Loose leads, some at mains voltage, hang above the gears of a small carriage. Something must keep them out. Datum is the middle of the carriage, x forward and y to the left.

- Two supports end level with each other, with M3 threads at x 28 and 69, y ±28.
- The pinion turns at x 50. Its teeth reach 16.5 mm fore and aft, lie between y −45.5 and −35.5, and stop 1.5 mm below the supports' tops; its slimmer hub runs on to y −25.5.
- The chain runs between y 36 and 44; guard it from x 5 forward.
- A signal lead dips at x 9, y −20 and needs open space there.
- The housing leaves room up to x 82 and y ±50.

There is no load beyond the leads' weight. It must insulate and not feed a fire. 400 a year.

A flat sheet is enough, because both supports end at one level above the pinion. Flame-retardant polycarbonate insulates, and a mains lead that chafes on it meets no metal but the screw heads. At 400 a year it is routed from sheet, with no tool of its own. A laser would char the edges and give off harmful fumes.

The sheet is 1.5 mm thick and held by four M3 screws through 3.4 mm holes. It runs from x 1 to 79 and from y −46.5 to 48. That is 1 mm past the pinion's outer face and about 4 mm past the chain, and it stays inside the housing.

The corner at x 1 to 20, below y −14, is cut away for the signal lead. No gear lies under that corner. All corners are rounded by 3 mm, so that none cuts into a lead.

The model, in build123d:

```python
"""Drive cover."""

from build123d import *

BOTH = (-1, 1)
CUT = Mode.SUBTRACT
CLEAR = {2: 2.4, 3: 3.4, 4: 4.5, 5: 5.5, 6: 6.6}
BAY_X = 77
BAY_Y = 48
GEAR_Y = -45.5
CHEEK_Y = 28
DRIVE_COVER_T, DRIVE_COVER_X = 1.5, (28, 69)  # keeps the leads off gears and chain: thickness, screws


def outline(corners):
    """A sketch through (x, y) or (x, y, corner radius)."""
    with BuildSketch(mode=Mode.PRIVATE) as sketch:
        with BuildLine():
            Polyline([c[:2] for c in corners], close=True)
        make_face()
        for x, y, radius in (c for c in corners if len(c) == 3):
            fillet(sketch.vertices().sort_by_distance((x, y, 0))[0], radius)
    return sketch.sketch


def discs(centres, d):
    with BuildSketch(mode=Mode.PRIVATE) as sketch:
        with Locations(*centres):
            Circle(d / 2)
    return sketch.sketch


def pad(shape, start, end, plane=Plane.XY, mode=Mode.ADD):
    """Extrudes a sketch, or a list of corners, between two heights over a plane."""
    sketch = outline(shape) if isinstance(shape, list) else shape
    extrude(plane.offset(start) * sketch, amount=end - start, dir=plane.z_dir, mode=mode)


front, notch = GEAR_Y - 1, (20, -14)  # the notch passes the signal lead
with BuildPart() as part:
    pad([(1, BAY_Y, 3), (BAY_X + 2, BAY_Y, 3), (BAY_X + 2, front, 3), (notch[0], front, 3), (*notch, 3), (1, notch[1], 3)], 0, DRIVE_COVER_T)
    pad(discs([(x, CHEEK_Y * j) for x in DRIVE_COVER_X for j in BOTH], CLEAR[3]), 0, DRIVE_COVER_T, mode=CUT)

result = part.part
```
